The rear end of a 10 mm actuator holds a sensor board with a socket. They need a cover that customers can plug a cable through. Positions run rearward from the face on which the cover seats.

- Seat: a pilot 8.25 mm across and 1.6 long, with a flat 3.6 mm above the axis; the metal flange in front of it is 10 mm across. The cover is glued on here.
- Inside: a stand and board, 6.6 mm across, with a flat 3.0 mm above the axis, reaching 7.1 mm.
- Socket: on the board, 4.2 mm wide, from 7.1 to 8.0 mm, its mouth facing up. It takes a flat cable 3 mm wide.
- The cover must fit one way round only.
- Outside: within 10 mm diameter and 12 mm length.
- No load but handling; dry rooms.
- 3,000 a year.

Handling is the only load, and the shape has a key, a cavity and a window, so a moulding in glass-filled PBT suits it at 3,000 a year.

The skirt matches the 10 mm flange for 2.6 mm; behind it the cap steps down to 8.5 mm. The seat is 8.45 mm across with a flat 3.7 mm up, 0.1 mm clear of the pilot all round, and the flat allows one position only. It is 1.8 mm deep, so the skirt's face touches before the pilot bottoms.

Beyond the seat, a 7 mm room with its flat 3.1 mm up clears stand and board and ends at 9.1 mm. The end wall is 0.9 mm thick and the sides about 0.75.

The window is 3.8 mm wide and 2 mm long, starting at the board's rear face. An outside flat 3.8 mm above the axis leads to it. One side core forms both, and everything else draws along the axis with 0.6° of draft.

The part in CadQuery (millimetres):

```python
"""Rear cap."""

import math

import cadquery as cq

BODY_D = 10
CAP_L = 10
SKIRT_L, CAP_D, CAP_EDGE_R, CAP_ROOT_R = 2.6, 8.5, 0.4, 0.3
WINDOW_W, WINDOW_Z, WINDOW_L = 3.8, 7.1, 2
WINDOW_Y = 2.6  # the side core's reach
CAP_FLAT_Y, CAP_FLAT_Z = 3.8, 3.6
PILOT_D, PILOT_L, KEY_Y = 8.25, 1.6, 3.6
CAP_PLAY, CAP_BORE, CAP_BORE_FLAT_Y, DRAFT = 0.1, 7, 3.1, 0.6


def keyed_circle(d, flat_y, z=0):
    """A circle with a flat on top."""
    x = math.sqrt((d / 2) ** 2 - flat_y**2)
    return (
        cq.Workplane("XY", origin=(0, 0, z))
        .moveTo(-x, flat_y)
        .threePointArc((0, -d / 2), (x, flat_y))
        .close()
    )


def cap_skin():
    root = cq.selectors.BoxSelector(
        (-CAP_D / 2 - 0.1, -CAP_D / 2 - 0.1, SKIRT_L - 0.1),
        (CAP_D / 2 + 0.1, CAP_D / 2 + 0.1, SKIRT_L + 0.1),
        boundingbox=True,
    )
    return (
        cq.Workplane("XY")
        .circle(BODY_D / 2)
        .extrude(SKIRT_L, taper=DRAFT)
        .faces(">Z")
        .workplane(origin=(0, 0, SKIRT_L))
        .circle(CAP_D / 2)
        .extrude(CAP_L - SKIRT_L, taper=DRAFT)
        .edges(">Z")
        .fillet(CAP_EDGE_R)
        .edges(root)
        .fillet(CAP_ROOT_R)
    )


def cap_room():
    """The seat on the pilot, and the room for stand, board and socket."""
    seat_l = PILOT_L + 2 * CAP_PLAY
    seat = keyed_circle(PILOT_D + 2 * CAP_PLAY, KEY_Y + CAP_PLAY).extrude(seat_l, taper=DRAFT)
    bore = keyed_circle(CAP_BORE, CAP_BORE_FLAT_Y, seat_l).extrude(WINDOW_Z + WINDOW_L - seat_l, taper=DRAFT)
    return seat.union(bore)


def cap_window():
    """The window over the signal socket and the flat that leads to it, both formed by one side core."""
    flat = (
        cq.Workplane("YZ")
        .polyline([(CAP_FLAT_Y, CAP_FLAT_Z), (BODY_D, CAP_FLAT_Z - 0.5), (BODY_D, WINDOW_Z), (CAP_FLAT_Y, WINDOW_Z)])
        .close()
        .extrude(WINDOW_W / 2 + 0.2, both=True)
    )
    window = cq.Workplane("XY", origin=(0, WINDOW_Y, WINDOW_Z)).box(
        WINDOW_W, BODY_D - WINDOW_Y, WINDOW_L, centered=(True, False, False)
    )
    return flat.union(window)


result = cap_skin().cut(cap_room()).cut(cap_window())
```
